The cover closes the back of a greased spur gear case on a pipe crawler, against water to IP67. The case's joint face is 210 mm wide and runs from 31 mm below to 43 mm above the central motor axis, with a rim about 6 mm wide and M3 threads at x = -90, 0 and 90 mm, y = -27.3 and 39.3 mm. Gears end 2 mm inside that face, and their two idler pins end flush with it. The idlers' bushes, free to slide on these pins, have 0.5 mm of end play between the case's wall and the cover. The case already stands on the deck, level with its lower edge, when the cover goes on; later a plug is screwed into the case's end at x = 105 mm, and its 26 mm shoulder laps over the cover's edge. An electronics box stands 5 mm behind the face, so cover and fastenings together must stay within that gap. Ten covers are needed each year.

Nothing loads this cover but water pressure. One metre of water over the 61 mm opening gives about 3 MPa in a 3 mm plate, so thickness follows from the screws and the gap behind.

Flat 6061-T6, laser-cut, needs no milling of its faces. With the case's own outline the cover would have no gap to the deck or to the plug's shoulder: cut 0.1 mm too large, it would bind on the deck or keep the plug off its seat. So its outline is 0.3 mm smaller all round, 209.4 x 73.4 mm, which leaves 0.25 mm between sinks and edge. Sealant goes on the rim, which is too narrow for a groove beside the screws.

The six M3 screws are countersunk. Their sinks are 1.45 mm deep, which leaves about half of the 3 mm plate under them, and 2 mm stays free to the box. Pan heads, 1.8 mm high, would leave only 0.2 mm. The plain inner face also keeps the idler gears on their pins, and the pins from working out.

The model, in OpenSCAD:

```openscad
// Lift gear cover.

$fn = 96;

CLEARANCE = 3.4;  // M3
SINK = 6.3;  // ISO 15065, in which ISO 2009 heads lie flush
DECK_Z = 149;
SCREW_Z = 180;
CASE_HALF = 105;
CASE_TOP = 43;
CASE_COVER_T = 3;
CASE_COVER_GAP = 0.3;  // inside the case's outline, clear of the deck and the plug's shoulder
CASE_COVER_SCREWS = [for (x = [-90, 0, 90], y = [-27.3, CASE_TOP - 3.7]) [x, y]];
eps = 0.01;

module oblong(x0, x1, y0, y1, radius) {
    offset(r = radius)
        offset(delta = -radius)
            translate([x0, y0])
                square([x1 - x0, y1 - y0]);
}

// Clearance hole for an ISO 2009 screw, down from z = 0.
module countersunk(d, sink, depth) {
    lead = (sink - d) / 2;
    translate([0, 0, -depth - eps])
        cylinder(d = d, h = depth + 2 * eps);
    translate([0, 0, -lead - 0.1])
        cylinder(r1 = d / 2 - 0.1, r2 = d / 2 + lead + eps, h = lead + 0.1 + eps);
}

module lift_gear_cover() {
    half = CASE_HALF - CASE_COVER_GAP;
    difference() {
        linear_extrude(CASE_COVER_T)
            oblong(-half, half, DECK_Z - SCREW_Z + CASE_COVER_GAP, CASE_TOP - CASE_COVER_GAP, 2);
        for (p = CASE_COVER_SCREWS)
            translate([p[0], p[1], CASE_COVER_T])
                countersunk(CLEARANCE, SINK, CASE_COVER_T);
    }
}

lift_gear_cover();
```
